- Turns with a wiper motor's output shaft and carries the pin that drives two links. It turns one way, all the way round.
- Datum: the shaft's axis and its 20 mm shoulder.
- Shaft end beyond the shoulder: 14 mm diameter, 8 mm long, knurled, with a groove 12.8 mm in diameter from 5.5 to 7 mm.
- Pin: axis 65 mm from the shaft's. Its 26 mm collar seats 16 mm above the shoulder; its tail is 12 mm in diameter, with 8 mm of grip.
- Loads: 40 Nm at stall. With a blade frozen, 2 kN along the arm, 44 mm above the shoulder.
- The motor's bracket, tilted, must pass over the fitted piece through a 56 mm opening.
- Splashed with salt water.
- 30,000 a year.

The pull high above the arm decides the thickness. It acts 40 mm above the hub's mid-plane, so the hub bends with 80 Nm. In S355 strip 28 mm wide and 8 mm thick that is 80,000 / 299 mm³, plus 9 MPa of direct pull: 277 MPa against 355. At 6 mm it would yield. Across the bore only 14 mm of the width is left, 149 mm³, which yields at 50 Nm, so the shaft must take at least 30 Nm on the pin's side of it.

A progressive die makes it, with zinc flake on top. Two 24° bends lift the pin's end by 8 mm. Their 18 mm inside radius is gentle for this thickness, and they leave flat seats under the collar and round the shaft.

Both holes are reamed, to 14 and 12 mm. The hub is pressed over the knurl, which carries the torque, until the shaft's end is flush. A ring punch then coins the face over a 22 mm circle, 0.17 mm deep, and drives steel into the shaft's groove. How well this seat and the steel beside the bore resist the 80 Nm is to be tested.

CAD program (CadQuery, mm):

```python
"""Crank, drawn as staked to the shaft. It is made with a plain 14 mm hole and a flat face round it."""

from math import radians, tan
import cadquery as cq

CRANK_R = 65
ARM_W = 28
CRANK_T = 8
CRANK_JOG = 8
CRANK_OFFSET = (26, CRANK_JOG, 24, 18)
STUB_D = 14
STAKE_D, STAKE_Z, STAKE_W, COIN_D = 12.8, 5.5, 1.5, 22  # a ring punch then coins its face, which fills a groove in the shaft
STUD_D = 12


def rounded(corners):
    """A polygon of (x, y) or (x, y, corner radius)."""
    points = [corner[:2] for corner in corners]
    outline = cq.Sketch().polygon([*points, points[0]])
    for x, y, radius in [corner for corner in corners if len(corner) == 3]:
        outline = outline.reset().vertices(cq.selectors.NearestToPointSelector((x, y, 0))).fillet(radius)
    return outline.reset()


def ring(outside, bore, height):
    return cq.Workplane("XY").circle(outside / 2).circle(bore / 2).extrude(height)


def arm_outline(radius):
    """A bar with round ends and the hole for a stud."""
    return (
        cq.Workplane("XY")
        .center(radius / 2, 0)
        .slot2D(radius + ARM_W, ARM_W)
        .center(radius / 2, 0)
        .circle(STUD_D / 2)
    )


def offset_arm(radius, t, jog_at, jog, angle, bend_r):
    """That bar with two bends."""
    shift, jog_to = t / 2 * tan(radians(angle / 2)) * jog / abs(jog), jog_at + abs(jog) / tan(radians(angle))
    under, over = (bend_r + t, bend_r) if jog > 0 else (bend_r, bend_r + t)
    profile = rounded([(-ARM_W, 0), (jog_at + shift, 0, under), (jog_to + shift, jog, over), (radius + ARM_W, jog),
                       (radius + ARM_W, jog + t), (jog_to - shift, jog + t, under), (jog_at - shift, t, over), (-ARM_W, t)])
    return (
        cq.Workplane("XZ")
        .placeSketch(profile)
        .extrude(ARM_W, both=True)
        .intersect(arm_outline(radius).extrude(ARM_W, both=True))
    )


def crank_blank():
    bore = cq.Workplane("XY").circle(STUB_D / 2).extrude(CRANK_T)
    return offset_arm(CRANK_R, CRANK_T, *CRANK_OFFSET).cut(bore)


depth = STAKE_W * (STUB_D**2 - STAKE_D**2) / (COIN_D**2 - STUB_D**2)
coined = cq.Workplane("XY", origin=(0, 0, CRANK_T)).circle(COIN_D / 2).extrude(-depth)
crank = (
    crank_blank()
    .union(ring(STUB_D, STAKE_D, STAKE_W).translate((0, 0, STAKE_Z)))
    .cut(coined)
)

result = crank
```
